Closes the rod end of a 27 mm air cylinder and holds the cylinder in its machine. Datum: inner face, on the axis.

- Tube: bore 27.0 mm, ends at 7.5 mm, rolled into a groove 1.7 mm inside its end; O-ring 24 × 1.5.
- Mount: wall 4.8 mm thick starting at 28.1 mm, 16 mm hole, 5/8-18 nut 7.9 mm thick at 25 N m. A 3.4 mm hole at radius 11, opposite the port, takes a 3 × 8 dowel.
- Rod 7.92 mm; bronze bushing 10 × 12; rod seal 5/16 × 7/16 in.
- Cushion boss 9.5 mm, entering 14 mm; seal 3/8 × 9/16 in.
- Port: 1/8 NPT at 14.6 mm.
- Adjustable throttle: M3 × 0.35 needle with 4 mm seal bore, 200° from the port. Check valve: 2.5 mm ball, 3 mm plug ball. Neither may come out.
- Pressure 17 bar; 1,200 a year.

Nearly everything here is round about one axis, so it is turned from 6061-T6 bar. The cross holes are drilled in a jig, and the piece is then anodised.

The 26.95 mm spigot carries the O-ring groove and the groove for the rolled tube. A 10.3 mm pocket, 24 mm deep, takes the cushion boss, and the port opens into it. Once the boss fills its seal, air can leave only through a 1.5 mm orifice under the needle and a 1.8 mm drilling. The ball check has a second path for air coming in. Lips are staked over needle and plug ball, so neither can come out.

The nose has a short pilot, a relief and the 5/8-18 thread. The rod seal goes in through the bushing's seat, and the bushing then closes its groove. The relief is the weak section: 14 mm outside and 10 mm inside give 75 mm², or 104 MPa from about 7.9 kN of nut preload.

CAD program (CadQuery, mm):

```python
"""Front head."""

from math import cos, radians, sin, tan
import cadquery as cq

IN = 25.4
EDGE = 0.4  # edge break
LEAD = 0.5  # lead-in of bores and shaft ends
UNF_58 = (15.88, IN / 18, 14.5)  # 5/8-18 UNF
NPT_18 = (10, IN / 27, 11 / 32 * IN)  # 1/8-27 NPT, drawn plain, at the mean of its taper
M3_FINE = (3, 0.35, 2.65)  # M3 x 0.35
DRILL_SLOPE = tan(radians(59))  # of a 118 degree point
CLOCK_PIN_R = 11
CLOCK_HOLE_D = 3.4
BEAD_AT, BEAD_R, BEAD_DEPTH = 1.7, 1.5, 0.6
HEAD_D, FRONT_HEAD_L, REAR_HEAD_L = 28.5, 0.8125 * IN, 0.5625 * IN
SPIGOT_D, SPIGOT_L, SPIGOT_LEAD = 26.95, 7.5, 0.8
ORING_GROOVE = (24.5, 1.6, 2)  # diameter, from, width, for O-ring 24 x 1.5
POCKET_D = 10.3
FRONT_POCKET_L = 24
CUSHION_GROOVE = (14.3, 1.3, 3)  # for U-cup 3/8 x 9/16 in
PORT_Z = SPIGOT_L + REAR_HEAD_L / 2
PORT_TAP_L = 13.8
NEEDLE_ANGLE, CHECK_ANGLE = 200, 90  # from the port; the needle faces an opening in the machine, through which it is set
BLEED_D, BLEED_L, BLEED_R = 1.8, 14, 10.2  # drillings from the cylinder to needle and check; they end clear of both seats
BLEEDS = ((NEEDLE_ANGLE, 14), (CHECK_ANGLE, -2))  # angle, slant toward the axis; the second enters behind the ball, so backflow seats it
ORIFICE_D, NEEDLE_FLOOR_R, NEEDLE_TAP_R = 1.5, 6.15, 6.7
NEEDLE_BORE, NEEDLE_BORE_R, NEEDLE_MOUTH_D = 4, 9.9, 4.5  # where the needle's O-ring runs, and its lead-in
CHECK_D = 2.8
CHECK_FLOOR_R = 8.6
PLUG_SEAT_D = 2.97
PLUG_SEAT_R = 12
NEEDLE_LIP = (3.4, 13, 13.35)  # stops the needle two turns off its seat, with its O-ring still in the bore
PLUG_LIP = (2.6, 13.3, 13.7)  # closes over the plug ball
NOSE_L, PILOT_D, PILOT_L, NOSE_RELIEF = 0.5 * IN, 15.97, 1.6, (14, 2.65)
CLOCK_SEAT_D = 2.98
CLOCK_SEAT_L = 5
BUSHING_D = 10
BUSHING_L = 12
ROD_SEAL_D, ROD_SEAL_L = 0.4375 * IN, 3  # for U-cup 5/16 x 7/16 in: it goes in from the nose and snaps into its groove, which the bushing closes
ROD_HOLE_D = 8.5
NOSE_Z = SPIGOT_L + FRONT_HEAD_L
BUSHING_Z = NOSE_Z + NOSE_L - BUSHING_L
BEAD_CENTRE_R = SPIGOT_D / 2 - BEAD_DEPTH + BEAD_R


def turned(*points, plane="XZ"):
    """A round piece about the plane's y axis, from the (diameter, height) corners of half its section."""
    return cq.Workplane(plane).polyline([(d / 2, z) for d, z in points]).close().revolve(360, (0, 0, 0), (0, 1, 0))


def drilled(d, mouth, floor, plane="XZ"):
    """A drilled hole from mouth down to floor, with its 118 degree point."""
    return turned((0, mouth), (d, mouth), (d, floor), (0, floor - d / 2 / DRILL_SLOPE), plane=plane)


def groove(d, start, width, to):
    """A groove between diameters d and to."""
    return turned((d, start), (to, start), (to, start + width), (d, start + width))


def outward(angle):
    """The direction at that angle round the z axis."""
    return cq.Vector(cos(radians(angle)), sin(radians(angle)), 0)


def radial(angle, start):
    """A workplane that faces out from the axis, at the port's level and start away from the axis."""
    return cq.Workplane(cq.Plane(outward(angle) * start + cq.Vector(0, 0, PORT_Z), (0, 0, 1), outward(angle)))


def radial_section(angle):
    """The plane for a section whose y runs out from the axis, at the port's level."""
    return cq.Plane((0, 0, PORT_Z), (0, 0, 1), outward(angle + 90))


def bleed(angle, slant):
    """The plane for a section whose y runs along a drilling that starts in the inner face."""
    across = outward(angle + 90)
    along = cq.Vector(0, 0, 1) - outward(angle) * tan(radians(slant))
    return cq.Plane(outward(angle) * BLEED_R, across, across.cross(along))


end, r = NOSE_Z, HEAD_D / 2
head = turned((0, 0), (SPIGOT_D - 0.6, 0), (SPIGOT_D, SPIGOT_LEAD), (SPIGOT_D, SPIGOT_L), (HEAD_D - EDGE, SPIGOT_L), (HEAD_D, SPIGOT_L + EDGE / 2),
              (HEAD_D, end - LEAD), (HEAD_D - 2 * LEAD, end), (0, end))
head = head.cut(groove(*ORING_GROOVE, HEAD_D))
head = head.cut(cq.Workplane("XZ").moveTo(BEAD_CENTRE_R, SPIGOT_L - BEAD_AT).circle(BEAD_R).revolve(360, (0, 0, 0), (0, 1, 0)))

# pocket for the cushion boss, and its seal's groove
head = head.cut(turned((0, 0), (POCKET_D + 2 * EDGE, 0), (POCKET_D, EDGE), (POCKET_D, FRONT_POCKET_L), (0, FRONT_POCKET_L)))
head = head.cut(groove(*CUSHION_GROOVE, 0))

# port, 1/8-27 NPT, through into the pocket
head = head.cut(radial(0, r - PORT_TAP_L).circle(NPT_18[0] / 2).extrude(r))

# needle chamber with its thread and the bore for its O-ring; ball check with the plug ball's seat
for angle, drills, step_d, step_r in ((NEEDLE_ANGLE, [(M3_FINE[2], NEEDLE_FLOOR_R), (NEEDLE_BORE, NEEDLE_BORE_R)], M3_FINE[0], NEEDLE_TAP_R),
                                      (CHECK_ANGLE, [(CHECK_D, CHECK_FLOOR_R)], PLUG_SEAT_D, PLUG_SEAT_R)):
    for d, floor_r in drills:
        head = head.cut(drilled(d, r + 1, floor_r, radial_section(angle)))
    head = head.cut(radial(angle, step_r).circle(step_d / 2).extrude(r))
head = head.cut(turned((0, r - 1), (NEEDLE_MOUTH_D - 2, r - 1), (NEEDLE_MOUTH_D + 2, r + 1), (0, r + 1), plane=radial_section(NEEDLE_ANGLE)))

# needle and check each join the pocket to the cylinder, past the cushion seal
for angle, slant in BLEEDS:
    head = head.cut(radial(angle, 0).circle(ORIFICE_D / 2).extrude(r))
    head = head.cut(turned((0, -BLEED_L), (BLEED_D, -BLEED_L), (BLEED_D, BLEED_L), (0, BLEED_L + BLEED_D / 2 / DRILL_SLOPE), plane=bleed(angle, slant)))

# nose: pilot, relief and 5/8-18 UNF thread
tip, (relief_d, relief_w) = NOSE_Z + NOSE_L, NOSE_RELIEF
head = head.union(turned((0, NOSE_Z), (PILOT_D, NOSE_Z), (PILOT_D, NOSE_Z + PILOT_L), (relief_d, NOSE_Z + PILOT_L), (relief_d, NOSE_Z + PILOT_L + relief_w),
                         (UNF_58[0], NOSE_Z + PILOT_L + relief_w), (UNF_58[0], tip - 1), (UNF_58[0] - 2, tip), (0, tip)))

# the bushing's seat, and the rod seal's groove behind it
floor = BUSHING_Z - ROD_SEAL_L
head = head.cut(turned((0, tip), (BUSHING_D + 2 * EDGE, tip), (BUSHING_D, tip - EDGE), (BUSHING_D, BUSHING_Z), (ROD_SEAL_D, BUSHING_Z), (ROD_SEAL_D, floor),
                       (ROD_HOLE_D, floor), (ROD_HOLE_D, 0), (0, 0)))

# seat of the clocking dowel
head = head.cut(turned((0, 0), (CLOCK_HOLE_D, 0), (CLOCK_SEAT_D, -(CLOCK_HOLE_D - CLOCK_SEAT_D) / 2), (CLOCK_SEAT_D, -CLOCK_SEAT_L),
                       (0, -CLOCK_SEAT_L - CLOCK_SEAT_D / 2 / DRILL_SLOPE)).translate((-CLOCK_PIN_R, 0, NOSE_Z)))

# staked lips over needle and plug ball
for angle, bore, (d, under, over) in ((NEEDLE_ANGLE, NEEDLE_BORE, NEEDLE_LIP), (CHECK_ANGLE, PLUG_SEAT_D, PLUG_LIP)):
    section = radial_section(angle)
    head = head.union(turned((d, under), (bore + EDGE, under), (bore + EDGE, over + EDGE), (d, over + EDGE), plane=section))
    head = head.cut(turned((0, over), (d, over), (d + 2 * (r + 1 - over), r + 1), (0, r + 1), plane=section))

result = head
```
